Inside the tube housing of a medical C-arm, a trunk of cables ends and two harnesses begin. This part holds the seven connectors where they meet. Positions are radius and angle from the C's centre, all in one plane.

- Support: two M5 posts at 812 mm, at -32.5 and -35.5 degrees. There is no other support within reach.
- Connector holes: 22 mm at (797, -51) and (762, -51); 16 mm at (797, -48.5); 18 mm at (762, -48.5); 12.5 mm at (802, -46.4), (780, -46.4) and (780, -53.2).
- Room: outward to 840 mm, where a cable clamp sits. Inward to the housing at 780 mm near -32 degrees, 740 near -42 and 680 near -52.
- Load: plugs and leads, about 10 N in any direction as the C turns. The fitter backs the part by hand while plugging.
- 100 a year.

Seven holes in one plane make this a flat plate, laser-cut from 3 mm S235 with no bending or machining.

The posts stand at one end and the connectors at the other, so the outline is a narrow neck that widens into a field. The neck runs from about 797 to 824 mm, clear of the housing. The field reaches in to 742 mm, where the housing gives way. The outer edge is an arc at 824 mm, 16 mm short of the limit.

The weak section is the neck at the second post: 26.7 - 5.5 = 21.2 mm wide. With 10 N about 217 mm away it sees 10 x 217/(21.2 x 3²/6) = 68 MPa, which is fine. It would yield at about 35 N. A plug pushed home with no hand behind the plate can bend it, so the assembly instruction has to say so.

The model, in CadQuery:

```python
"""Plug plate. The origin is the C's centre; the plate lies from y = -10 to y = -7."""

import math
import cadquery as cq


def polar(radius, angle):
    """A point at a radius and angle about the C's centre; the angle rises from +x toward +z."""
    return radius * math.cos(math.radians(angle)), radius * math.sin(math.radians(angle))


M5_CLEAR = 5.5
PLATE = 20  # thickness of the lug on which the posts stand; its middle lies at y = -LUG_Y
DECK_T = 3
LUG_Y = 70
C_PLUGS = {"lift": ("M17 8", 797, -51, 22), "turn": ("M17 8", 762, -51, 22), "panel": ("M12 4", 797, -48.5, 16), "image": ("LC", 762, -48.5, 18),
           "proximity": ("M8 4", 802, -46.4, 12.5), "detector guard": ("M8 3", 780, -46.4, 12.5), "pod guard": ("M8 3", 780, -53.2, 12.5)}
PLUG_PLATE = [(824, -31.5), (800, -31.5), (800, -41), (744, -46), (744, -54.5), (824, -54.5)]  # radius, angle
PLUG_POSTS, PLUG_POST_L = [polar(812, angle) for angle in (-35.5, -32.5)], 50
PLUG_PLATE_Y = PLATE / 2 - LUG_Y + PLUG_POST_L


def plane_y(y):
    """Sketches in (x, z); extrudes toward -y."""
    return cq.Workplane("XZ", origin=(0, y, 0))


radius, first_angle = PLUG_PLATE[0]
last_angle = PLUG_PLATE[-1][1]
plate = (
    plane_y(PLUG_PLATE_Y)
    .polyline([polar(*corner) for corner in PLUG_PLATE])
    .threePointArc(polar(radius, (first_angle + last_angle) / 2), polar(radius, first_angle))
    .close()
    .extrude(-DECK_T)
    .edges("|Y")
    .fillet(5)
)
plate = plate.copyWorkplane(plane_y(PLUG_PLATE_Y)).pushPoints(PLUG_POSTS).hole(M5_CLEAR)
for _, *spot, diameter in C_PLUGS.values():
    plate = plate.copyWorkplane(plane_y(PLUG_PLATE_Y)).pushPoints([polar(*spot)]).hole(diameter)

result = plate
```
